This piece anchors the nose or tail arm of a cargo drone between two thin decks. We need 400 a year.

Take the datum at the seat's centre on the lower deck's upper face. The upper deck's underside is 70 mm higher. Both decks have 5.3 mm holes, 34 mm apart along the arm and 52 mm across. The lower deck also has 4.1 mm dowel holes at 0 along, ±26 mm across.

The arm ends in a metal tube, 50.8 mm outside and 44.4 mm inside. Its axis passes 38 mm above the datum and rises 6° outward. The tube's inner end lies 20 mm inboard of centre, with a horizontal 5.3 mm cross hole 15 mm from that end. Three leads run on inboard through a 46.5 mm rubber disc, which needs a seat.

A beam stands 27 mm inboard of centre and a panel 28.5 mm outboard. The rotor lifts 324 N, 728 mm out along the arm.

The rotor's moment is 324 × 0.728 = 236 N·m. Across decks 70 mm apart that is 3.4 kN each, or 840 N a screw, so the seat is one solid block that fills the gap. I mill it from 6061-T6, 50 × 66 × 70 mm, which fits between beam and panel.

A 51 mm bore at 6° takes the tube with 0.1 mm all round for adhesive, and stops it at a shoulder. Behind that, a 46 mm way passes the leads and squeezes the rubber disc. The bore leaves 7.5 mm of wall at each side.

A round recess, square to the leaning bore, gives its mouth an even lead-in. Four M5 threads, 12 mm deep, enter from the top and four from the bottom, beside the bore. Two 3.98 mm holes hold pressed dowels that aim the arm. A cross thread on each side takes a short screw into the tube and leaves the lead way clear.

The model, in build123d:

```python
"""End seat. The origin is on the bore's axis, 38 mm above the lower deck's upper face; x points outward."""

import math
from build123d import *

PITCH = {3: 0.5, 4: 0.7, 5: 0.8, 6: 1.0, 8: 1.25}
LEAD_IN = 0.5
DECK_Z, DECK_GAP = 590, 70
UPPER_Z = DECK_Z + DECK_GAP
DECK_HALF_W = 184
RAIL_L = 630
RAIL_WEB = 3
SIDE_SEAT, END_SEAT = (154, 349, 621), (0, 417, 628)
SWEEP = 12
END_RISE = 6
SEAT_L, SEAT_W, SEAT_SHOULDER, SEAT_BORE, SEAT_WAY = 50, 66, 20, 51, 46
SEAT_SCREWS, SEAT_THREAD, SEAT_POCKET = (34, 52), 12, (38, 36)
SEAT_MOUTH, WIDE_LEAD_IN = 55, 1  # a recess square to the leaning bore carries its lead-in
DOWEL_HOLE = (3.98, 7.5)
SEAT_DOWELS = [(0, side * SEAT_SCREWS[1] / 2) for side in (-1, 1)]
TONGUE_T, TONGUE_H, TONGUE_LAP, TONGUE_PITCH = 10, 54, 15, 36
TONGUE_SCREW_Y, TONGUE_SCREW_Z = (RAIL_L - TONGUE_LAP) / 2, [(DECK_GAP + side * TONGUE_PITCH) / 2 for side in (-1, 1)]
STUB_SCREW_X = -5  # the cross threads, along the bore from the seat's centre
WEB_R = 7
UP, DOWN = Location(), Rot(180, 0, 0)
TO_X = Rot(0, 90, 0)
TO_Y = Rot(-90, 0, 0)
ON_FLOOR = (Align.CENTER, Align.CENTER, Align.MIN)


def grid(pitch, centre=(0, 0)):
    return [(centre[0] + i * pitch[0] / 2, centre[1] + j * pitch[1] / 2) for i in (-1, 1) for j in (-1, 1)]


def near(shapes, *points):
    return [shapes.sort_by_distance(point)[0] for point in points]


def rounded(points, radius=0, plane=Plane.XY):
    """A closed outline; radius is one number or one for each corner."""
    radii = radius if isinstance(radius, (list, tuple)) else [radius] * len(points)
    clockwise = sum((b[0] - a[0]) * (b[1] + a[1]) for a, b in zip(points, [*points[1:], points[0]])) > 0
    with BuildSketch(plane) as sketch:
        Polygon(*(points[::-1] if clockwise else points), align=None)
        for point, r in zip(points, radii):
            if r:
                fillet(near(sketch.vertices(), point), r)
    return sketch.sketch


def spun(points, place=UP):
    """The solid of a (radius, z) outline."""
    with BuildPart() as part:
        revolve(rounded(points, plane=Plane.XZ), Axis.Z)
    return place * part.part


def tapped(d, depth):
    """A blind tapped hole down from z = 0, drilled three pitches deeper."""
    core, end = (d - PITCH[d]) / 2, depth + 3 * PITCH[d]
    return spun([(0, 0), (d / 2, 0), (d / 2, -depth), (core, -depth), (core, -end), (0, -end - 0.36 * core)])


def bore(d, start, end, place=UP, lead=LEAD_IN):
    """A bore along z with a lead-in at its mouth, which is at start."""
    way = math.copysign(1, end - start)
    return spun([(0, start), (d / 2 + lead, start), (d / 2, start + way * lead), (d / 2, end), (0, end)], place)


def point(place, *at):
    return (place * Pos(*at)).position


TONGUE = Rot(0, 0, -SWEEP) * Pos(DECK_HALF_W - RAIL_WEB - SIDE_SEAT[0], TONGUE_SCREW_Y - SIDE_SEAT[1])  # the place of a side tongue, which this seat doesn't have


def seat_faces(height):
    """The seat's bottom and top, from the axis of its bore."""
    return DECK_Z - height, UPPER_Z - height


def seat_pocket(height):
    return int(UPPER_Z - height - SEAT_BORE / 2 - 3.5)


def seat_outline(z):
    with BuildSketch(Plane.XY.offset(z)) as sketch:
        RectangleRounded(SEAT_L, SEAT_W, 5)
    return sketch.sketch


def tongue_outline(z):
    """The outline with a side tongue; not used for this seat."""
    with BuildSketch(Plane.XY.offset(z)) as sketch:
        add(seat_outline(0))
        with Locations(TONGUE * Pos(0, -TONGUE_LAP / 2)):
            RectangleRounded(TONGUE_T, 2 * TONGUE_LAP, 2, align=(Align.MAX, Align.MIN))
        fillet(near(sketch.vertices(), *[point(TONGUE, x, TONGUE_LAP, 0) for x in (0, -TONGUE_T)]), WEB_R)
    return sketch.sketch


def seat_mouth(rise):
    """The floor of the recess at the bore's mouth, along the bore."""
    return round(SEAT_L / 2 - SEAT_MOUTH / 2 * math.tan(math.radians(rise)) - 0.3, 1)


def stub_screw_place(rise):
    return Rot(0, -rise, 0) * Pos(STUB_SCREW_X, 0, 0)


height = END_SEAT[2]
rise = END_RISE
tongue = False

bottom, top = seat_faces(height)
with BuildPart() as part:
    extrude(seat_outline(bottom), DECK_GAP)
    if tongue:
        extrude(tongue_outline((bottom + top) / 2), TONGUE_H / 2, both=True)
        with Locations(*[TONGUE * Pos(0, 0, bottom + z) * TO_X for z in TONGUE_SCREW_Z]):
            Hole(5 / 2, TONGUE_T + 1)
    if seat_pocket(height) > 5:
        with BuildSketch(Plane.XY.offset(top)):
            RectangleRounded(*SEAT_POCKET, 7)
        extrude(amount=-seat_pocket(height), mode=Mode.SUBTRACT)
    with Locations(Rot(0, -rise, 0) * TO_X):
        Hole(SEAT_WAY / 2)
        add(bore(SEAT_BORE, seat_mouth(rise), -SEAT_SHOULDER, lead=WIDE_LEAD_IN), mode=Mode.SUBTRACT)
        with Locations((0, 0, seat_mouth(rise))):
            Cylinder(SEAT_MOUTH / 2, SEAT_L, align=ON_FLOOR, mode=Mode.SUBTRACT)
    for x, y in grid(SEAT_SCREWS):
        with Locations(Pos(x, y, top), Pos(x, y, bottom) * DOWN):
            add(tapped(5, SEAT_THREAD), mode=Mode.SUBTRACT)
    with Locations(*[Pos(x, y, bottom) * DOWN for x, y in SEAT_DOWELS]):
        Hole(DOWEL_HOLE[0] / 2, DOWEL_HOLE[1])
    with Locations(stub_screw_place(rise) * TO_Y):
        Hole(5 / 2)

result = part.part
```
